We need the corner upright of a floor-standing machine frame, 400 a year. It is 1,000 mm tall. Horizontal rails, 40 x 40 mm, meet it squarely on two adjacent faces, with centre lines 20, 740 and 980 mm above its lower end. Each rail end carries an M8 button-head screw on its centre line; the head is 14 mm across and 4.4 mm high, and its seat lies 4.5 mm beyond the rail's end. The rails slide down the upright with these screws already in. A 5 mm hex key must then reach each screw from the opposite side. Panels, hinges and brackets fix at any height with M5 and M6 T-slot nuts of the 40-series, slot 8. Worst loads: 750 N downward, and 150 N sideways at the top rail. It gets wiped with water.

The T-slot nuts and the sliding screw heads both ask for a slot along every face, so I take standard 40 x 40 slotted profile in 6063-T6, saw it to 1,000 mm and anodise it. The slot's 4.5 mm lip catches the M8 heads, and its 20.5 mm inner width lets them slide.

For the key, I drill 7 mm holes right through at 20, 740 and 980 mm, in both directions. A 5 mm hexagon measures 5.8 mm over its corners, so it passes freely. The slot mouths are 8.2 mm wide, so the drill only cuts the web round the core and leaves the outer material, which does the bending work, untouched.

Sideways, 150 N acts 240 mm above the middle rail: 36 N m. With a section modulus of about 5,500 mm³ that is 7 MPa, far below the alloy's yield. The core stays untapped, since nothing screws into the ends.

The part in CadQuery (millimetres):

```python
"""Post."""

import cadquery as cq

BAR = 40
SLOT_LIP = 4.5
CORE = 6.8
POST = 1000
BASE_Z, TABLE_Z = 100, 860
TOP_Z = BASE_Z + POST
LEVELS = (BASE_Z + BAR / 2, TABLE_Z - BAR / 2, TOP_Z - BAR / 2)
KEY_HOLE = 7  # lets the key reach the screws in the slots

half, lip = BAR / 2, BAR / 2 - SLOT_LIP

slot = (
    cq.Workplane("XY")
    .polyline([
        (-4.1, half), (-4.1, lip), (-10.25, lip), (-10.25, 12), (-6, 7.8),
        (6, 7.8), (10.25, 12), (10.25, lip), (4.1, lip), (4.1, half),
    ])
    .close()
    .extrude(POST)
)

void = (
    cq.Workplane("XY")
    .moveTo(12.3, 12.3)
    .lineTo(18, 12.3)
    .lineTo(18, 18)
    .lineTo(12.3, 18)
    .close()
    .extrude(POST)
    .edges("|Z and (<X or <Y)")
    .fillet(0.5)
    .edges(">X and >Y")
    .fillet(1.5)
)


def at_slot_mouth(edge):
    spot = edge.Center()
    near, far = sorted((abs(spot.x), abs(spot.y)))
    return near < 5 and far > half - 0.1


# The 40 x 40 profile
bar = (
    cq.Workplane("XY")
    .rect(BAR, BAR)
    .extrude(POST)
    .edges("|Z")
    .fillet(3)
)
for angle in (0, 90, 180, 270):
    bar = bar.cut(slot.rotate((0, 0, 0), (0, 0, 1), angle))
bar = bar.edges("|Z").filter(at_slot_mouth).fillet(0.5)

# Its four corner voids and its core
for angle in (0, 90, 180, 270):
    bar = bar.cut(void.rotate((0, 0, 0), (0, 0, 1), angle))
bar = bar.cut(cq.Workplane("XY").circle(CORE / 2).extrude(POST))

# Key holes, both ways through the post
for plane in ("YZ", "XZ"):
    key_holes = (
        cq.Workplane(plane)
        .pushPoints([(0, z - BASE_Z) for z in LEVELS])
        .circle(KEY_HOLE / 2)
        .extrude(BAR / 2, both=True)
    )
    bar = bar.cut(key_holes)

result = bar
```
